Behind a robot's elbow, a bundle of five cables and hoses has to be held so that the joint twists only the length before it. The bundle's block clamp needs a place beyond the end of a cast lug, and this part provides it.

- Datum: the end edge of the lug's flat back. The back is 75 mm wide and runs some 65 mm inward from that edge, to the side of the elbow's neck. It is aluminium.
- The clamp's centre lies midway along the edge and 34 mm out past it, its base 5 mm above the lug's back.
- Clamp base: 59 mm across by 30 mm along the cables, two M6 screws 40 mm apart across. The cables come in from outside, square to the edge, and run on over the lug's back, their underside 12 mm above it.
- Load: 60 N from the moving harness, 500 N if a cable is snagged.
- Shop dust and spatter; 300 a year.

The clamp sits past the lug, so the part is a short cantilever. A flat steel plate is enough, laser cut from 5 mm S235, tapped and powder coated.

It measures 60 x 94 mm: as wide as the clamp, and long enough to lie 44 mm on the lug. Two M6 screws hold it there, 9 and 33 mm in from the edge, in line with the pull. Being 24 mm apart, they also keep it from turning.

The two M6 threads for the clamp are cut straight into the plate, five pitches deep, so no nuts hang behind it.

A snagged cable that pulls the plate off the lug bends it most at the first screw. It pulls where it leaves the clamp, 15 mm beyond the clamp's centre: 500 N × 58 mm / (53.4 × 5²/6) = 130 MPa, a little over half the steel's yield of 235 MPa.

The part in CadQuery (millimetres):

```python
"""Clamp plate. z = 0 lies on the lug's back and +y points outward; the origin is the plate's centre, 3 mm out past the lug's edge."""

import cadquery as cq

CLEAR = {3: 3.4, 4: 4.5, 5: 5.5, 6: 6.6, 8: 9, 10: 11, 12: 13.5}

CLAMP_HOLES = [(-20, 0), (20, 0)]
CLAMP_PLATE, CLAMP_PLATE_T, CLAMP_PLATE_Y = (60, 94), 5, 31  # on the lug's back, where the arm below the elbow never comes
CLAMP_PLATE_BOLTS = [(0, -36), (0, -12)]
CLAMP_PLATE_TAPS = [(x, y + CLAMP_PLATE_Y) for x, y in CLAMP_HOLES]


def make_clamp_plate():
    return (
        cq.Workplane("XY")
        .box(*CLAMP_PLATE, CLAMP_PLATE_T, centered=(True, True, False))
        .edges("|Z")
        .fillet(6)
        .copyWorkplane(cq.Workplane("XY", origin=(0, 0, CLAMP_PLATE_T)))
        .pushPoints(CLAMP_PLATE_BOLTS)
        .hole(CLEAR[6])
        .copyWorkplane(cq.Workplane("XY", origin=(0, 0, CLAMP_PLATE_T)))
        .pushPoints(CLAMP_PLATE_TAPS)
        .hole(6)
    )


result = make_clamp_plate()
```
